- Carries a camera pod under a post and lets a fitter aim it sideways and downward by hand; 200 a year.
- Datum: post axis at the top face, y forward, z up.
- Post end: a disc 78 mm across, lower face at z = −10, with a 47.95 mm journal below. Washers 74 x 48 x 2 mm lie at z = −10 to −12 and −18 to −20, under 1 kN.
- A 4 mm pin in the disc's front at z = −5 reaches 42 mm from the axis and must stop the swing at ±30°.
- Pod side: a tongue 63.8 mm wide, on 11.97 mm bushes at y = 40, z = −40. Two M6 screws in the tongue, 28 mm from that axis and 35° above the line of sight, lock it from 15 to 55° down.
- Disc springs 23 mm across press on one side with 2.75 kN.
- Behind the tongue lies the pod's rear cover. Measured square to and along the line of sight, its top is 17.5 mm under the tilt axis and its back 25 mm behind it, with the edge between them rounded to 11 mm. The head must clear it at every tilt, also when it is drawn back 8 mm to come off.
- Hold 20 N m in swing and 35 N m in tilt. The swing lock must be reachable from behind.

Two bearings at right angles must keep their places, so the head is one block of 6061, machined from six directions. Both pivot holes are reamed in line.

A 6 mm web lies between the washers. In front, two 10 mm cheeks stand 64 mm apart, which leaves the tongue 0.1 mm a side. Their tips flare to lead it in.

Arc slots at 28 mm radius pass the lock screws, and their ends stop the tilt after 40°. Recesses 4 mm deep let the screw heads stand only 0.9 mm proud and leave 6 mm of cheek. A gap 45 mm wide and 8 mm deep stops the pin at ±30°.

Swing is locked by two M8 threads through the rear corners, where there are 12.6 mm of metal. Screws tightened to 6 N m press with 3.75 kN each. On the 39 mm rim, with a friction of 0.15, they hold 44 N m. The threads lie only 1.5 mm under the top face, which limits their tightening.

CAD program (build123d, mm):

```python
"""Head."""

from math import acos, cos, degrees, radians, sin, tan
from build123d import *

def polar(radius, angle):
    return radius * cos(radians(angle)), radius * sin(radians(angle))


def tand(angle):
    return tan(radians(angle))


def pairs(*spots):
    return [(side * x, y) for x, y in spots for side in SIDES]


SIDES = (1, -1)
PAN_RANGE = 30
TILT_MIN, TILT_MAX = 15, 55
CLEAR = {3: 3.4, 4: 4.5, 5: 5.5, 6: 6.6, 8: 9, 12: 14}
LEAD_IN = 0.5
DISC_D = 78
DISC_SUNK = 12
SPIGOT_D = 48
PAN_LOCK_ANGLES = (225, 315)
PAN_LOCK_Z = -5.5
PAN_PIN_REACH = DISC_D / 2 + 3
PAN_GAP_Z = -8
HEAD, HEAD_H, HEAD_R, CHEEK = 84, 42, 18, 10
TILT_Y, TILT_Z, NOSE_R, LUG_R = 40, -40, 40, 14
WEB_Z, CAVITY_D, FORK_R, FORK_FLARE = -18, 75, 10.5, (7, 10)
NOTCH_Z, NOTCH_Y, NOTCH_R = -25, -23, 8  # so deep that the rear cover comes off at the steepest tilt
BUSH_D = 12
BUSH_FLANGE = (18, 1.5)
CHEEK_FLOOR = 3.5
SPRING_D = 23
SPRING_FITTED = 1.75
SHIM_T = 0.5
LOCK_R, LOCK_ANGLE, LOCK_SUNK, LOCK_RECESS = 28, 35, 4, 14
TILT_BORE = BUSH_D + 0.02
SPRING_SEAT_X = HEAD / 2 - CHEEK + CHEEK_FLOOR
BUSH_X = SPRING_SEAT_X + SHIM_T + 2 * SPRING_FITTED
PIVOT_SINKS = {1: (SPRING_D + 1, HEAD / 2 - SPRING_SEAT_X), -1: (BUSH_FLANGE[0] + 1, HEAD / 2 - BUSH_X + 0.4)}


def side_plane(x):
    """Across x, drawn in y and z."""
    return Plane.YZ.offset(x)


def arc_slot(centre, radius, middle, travel, width, screw=6):
    """A slot whose ends stop its screw after travel degrees."""
    sweep = travel - degrees((CLEAR[screw] - screw) / radius)
    with BuildSketch() as slot:
        with BuildLine(mode=Mode.PRIVATE) as path:
            CenterArc(centre, radius, middle - sweep / 2, sweep)
        SlotArc(path.edges()[0], width)
    return slot.sketch


def radial_plane(radius, angle, z):
    """Faces away from the post's axis."""
    return Plane((*polar(radius, angle), z), x_dir=(0, 0, 1), z_dir=(*polar(1, angle), 0))


def fork_flare():
    """The cheeks open toward their tips, and lead the yoke in."""
    inner, start, run = HEAD / 2 - CHEEK, TILT_Y + NOSE_R - FORK_FLARE[0], 3 * FORK_FLARE[0]
    with BuildSketch() as flare:
        Polygon(*pairs((inner, start))[::-1], *pairs((inner + run * tand(FORK_FLARE[1]), start + run)), align=None)
    return flare.sketch


def head_plan():
    front = TILT_Y + NOSE_R
    with BuildSketch() as plan:
        with Locations((0, (front - HEAD / 2) / 2)):
            Rectangle(HEAD, front + HEAD / 2)
        fillet(plan.vertices().group_by(Axis.Y)[0], HEAD_R)
        with Locations((0, front)):
            RectangleRounded(HEAD - 2 * CHEEK, 2 * NOSE_R, FORK_R, mode=Mode.SUBTRACT)
        add(fork_flare(), mode=Mode.SUBTRACT)
    return plan.sketch


def head_side():
    """The cheeks clear the pod's back from one end of the tilt to the other, also with the rear cover drawn back."""
    axis = Vector(TILT_Y, TILT_Z)
    fore, aft = axis + Vector(polar(LUG_R, -90 - TILT_MIN)), axis + Vector(polar(LUG_R, -90 - TILT_MAX))
    chin = fore + Vector(polar(NOSE_R * sin(acos(LUG_R / NOSE_R)), -TILT_MIN))
    notch = (aft.X - (NOTCH_Z - aft.Y) / tand(TILT_MAX), NOTCH_Z)
    heel = (NOTCH_Y + (NOTCH_Z + HEAD_H) / tand(90 - TILT_MAX), NOTCH_Z)
    with BuildSketch() as side:
        with BuildLine():
            FilletPolyline(tuple(aft)[:2], notch, heel, (NOTCH_Y, -HEAD_H), radius=NOTCH_R)
            Polyline((NOTCH_Y, -HEAD_H), (-HEAD / 2, -HEAD_H), (-HEAD / 2, 0), (TILT_Y, 0))
            RadiusArc((TILT_Y, 0), chin, NOSE_R)
            Line(chin, fore)
            RadiusArc(fore, aft, LUG_R)
        make_face()
    return side.sketch


PAN_GAP = 2 * ((PAN_PIN_REACH - 0.4) * sin(radians(PAN_RANGE)) + 4 / 2 * cos(radians(PAN_RANGE)))  # its sides stop the disc's pin
HEAD_CORNER = (HEAD / 2 - HEAD_R) / cos(radians(45)) + HEAD_R


def tilt_slot(width):
    return arc_slot((TILT_Y, TILT_Z), LOCK_R, LOCK_ANGLE - (TILT_MIN + TILT_MAX) / 2, TILT_MAX - TILT_MIN, width)


with BuildPart() as head:
    extrude(head_plan(), -2 * HEAD_H)
    extrude(Plane.YZ * head_side(), HEAD, both=True, mode=Mode.INTERSECT)
    with BuildSketch(Plane.XY.offset(WEB_Z)):
        Circle(CAVITY_D / 2)
        Rectangle(HEAD - 2 * CHEEK, HEAD + NOSE_R, align=(Align.CENTER, Align.MIN))
    extrude(amount=-2 * HEAD_H, mode=Mode.SUBTRACT)
    Hole(DISC_D / 2 + 0.3, DISC_SUNK)
    with Locations((0, 0, -DISC_SUNK)):
        CounterSinkHole(SPIGOT_D / 2, SPIGOT_D / 2 + LEAD_IN, counter_sink_angle=90)
    with BuildSketch():
        Rectangle(PAN_GAP, TILT_Y + FORK_R, align=(Align.CENTER, Align.MIN))
    extrude(amount=PAN_GAP_Z, mode=Mode.SUBTRACT)
    with Locations([radial_plane(HEAD_CORNER, a, PAN_LOCK_Z) for a in PAN_LOCK_ANGLES]):
        Hole(8 / 2, HEAD_R)
    for side, (across, sunk) in PIVOT_SINKS.items():
        with Locations(Plane((side * HEAD / 2, TILT_Y, TILT_Z), z_dir=(side, 0, 0))):
            Hole(across / 2, sunk)
            with Locations((0, 0, -sunk)):
                CounterSinkHole(TILT_BORE / 2, TILT_BORE / 2 + LEAD_IN, CHEEK - sunk, 90)
        for width, depth in ((CLEAR[6], CHEEK), (LOCK_RECESS, LOCK_SUNK)):
            extrude(side_plane(side * HEAD / 2) * tilt_slot(width), depth, dir=(-side, 0, 0), mode=Mode.SUBTRACT)

result = head.part
```
